Chips and coolant thrown up in a lathe's work zone must not fly over the top of the sliding cover that protects its ways, so the gap between that cover and the steel roof has to be screened. The cover's upper edge runs 77 mm below the roof's flat underside, its face leans 8.5 degrees with the top toward the work, and it slides 690 mm lengthwise; the screen is needed from the bulkhead to the bed's right end, 1,667 mm away, and a cable bundle crosses it in a grommet for a 32 mm hole, 1,122 mm from the bulkhead and 25 mm below the roof. When the cover slides left, it bares up to 395 mm before the bed's end, where only its second stage is left; that one's edge runs 105 mm below the roof and 12 mm farther from the work. When the cover slides right, it bares up to 52 mm beside the bulkhead, where only the fixed frame of its wiper is left; the frame's edge runs 117 mm below the roof and 2 mm nearer the work. The flange of a conduit elbow on the cover's face reaches up to 32 mm below the cover's edge, and stays 490 mm from the bed's end and 417 mm from the bulkhead. Splash is the only load, and the yearly number is 400.

A strip that touched the moving cover would wear and scrape, so this one laps it without contact. Its upright leg is 107 mm high and reaches 30 mm below the cover's edge; at both ends it is 28 mm deeper. It hangs on the work side, 4 mm before that edge, so what runs down it drips back into the work zone. Lower down the cover leans away, and the gap widens to 8.5 mm, or to 12.7 mm at the deeper ends.

Toward the bed's end a leg of 107 mm would fall short. With the cover at the left, only the second stage stands behind the strip's last 391 mm, and such a leg would lap it by just 2 mm across a gap of 16 mm, so splash could fly over it. Over the last 416 mm the leg is therefore 135 mm high, which laps the second stage by 30 mm. At the bulkhead 107 mm would fall short too. With the cover at the right, only the wiper's frame stands behind the strip's first 48 mm, and it ends 10 mm below such a leg, so splash could fly through between them. Over the first 75 mm the leg is 135 mm high as well, which laps the frame by 18 mm and hangs 2 mm before it. In between there is no room for that, as the elbow's flange passes 2 mm below the leg.

A 25 mm flange lies flat under the roof, where it is welded, and stiffens the long strip. At 1,659 mm the strip ends 4 mm short of the bulkhead and of the bed's end. The 32 mm hole takes the cables' grommet.

With splash as its only load, 2 mm DC01 is enough. It is laser cut, bent once, welded to the roof and then powder coated with it against the coolant.

The part in CadQuery (millimetres):

```python
"""Cover guide, drawn where it sits in the machine: x runs to the right, y to the rear and z up.
The bulkhead's face is at x = 753, the bed's right end at x = 2420 and the roof's underside at z = 1717."""

import math
import cadquery as cq

CENTRE_Y, CENTRE_Z = 415, 1047  # spindle axis
SLANT_ANGLE = 30  # on the slant, u runs up the bed's slope from the spindle axis and w stands square to it
SHEET = 2  # guards; every inside bend radius is one thickness
HEAVY_SHEET = 3  # the roof
TOP = 1720
BED_RIGHT = 2420
WALL_X = 750
COVER_W = -340
COVER_KNEE = 670
COVER_LEAN = 8.5
COVER_HIGH = 1640
ROOF_PASS = (1875, 1692)
GROMMET_HOLE = 32
SIN, COS = math.sin(math.radians(SLANT_ANGLE)), math.cos(math.radians(SLANT_ANGLE))


def tan(degrees):
    return math.tan(math.radians(degrees))


def slant(u, w):
    """y and z of a point on the slant."""
    return (CENTRE_Y + u * COS - w * SIN, CENTRE_Z + u * SIN + w * COS)


def cover_line(gap, top):
    """Knee and upper end of a line that runs beside the sliding cover, on the side of the work."""
    y, z = slant(COVER_KNEE - gap * tan((90 + COVER_LEAN - SLANT_ANGLE) / 2), COVER_W + gap)
    return [(y, z), (y - (top - z) * tan(COVER_LEAN), top)]


GUIDE_Y = cover_line(4, COVER_HIGH)[1][0]
GUIDE_TOP = TOP - HEAVY_SHEET
START, END = WALL_X + 7, BED_RIGHT - 4
LEG_LOW, ENDS_LOW = COVER_HIGH - 30, COVER_HIGH - 58  # the leg is deeper at both ends, which the cover bares as it slides
DEEP_LEFT, DEEP_RIGHT = START + 75, END - 416  # where the deeper ends stop

guide = (
    cq.Workplane("YZ", origin=(START, 0, 0))
    .polyline([
        (GUIDE_Y, ENDS_LOW),
        (GUIDE_Y, GUIDE_TOP),
        (GUIDE_Y - 25, GUIDE_TOP),
        (GUIDE_Y - 25, GUIDE_TOP - SHEET),
        (GUIDE_Y - SHEET, GUIDE_TOP - SHEET),
        (GUIDE_Y - SHEET, ENDS_LOW),
    ])
    .close()
    .extrude(END - START)
)

# the bend
guide = guide.edges(">Y and >Z").fillet(2 * SHEET)
inside = ((START + END) / 2, GUIDE_Y - SHEET, GUIDE_TOP - SHEET)
guide = guide.edges(cq.selectors.NearestToPointSelector(inside)).fillet(SHEET)

# between the deeper ends the conduit's elbow passes under the leg
guide = guide.cut(
    cq.Workplane("XZ", origin=(0, GUIDE_Y, 0))
    .polyline([(DEEP_LEFT, ENDS_LOW - 1), (DEEP_RIGHT, ENDS_LOW - 1), (DEEP_RIGHT, LEG_LOW), (DEEP_LEFT, LEG_LOW)])
    .close()
    .extrude(SHEET)
)

# grommet hole
guide = guide.cut(
    cq.Workplane("XZ", origin=(ROOF_PASS[0], GUIDE_Y, ROOF_PASS[1]))
    .circle(GROMMET_HOLE / 2)
    .extrude(SHEET)
)

result = guide
```
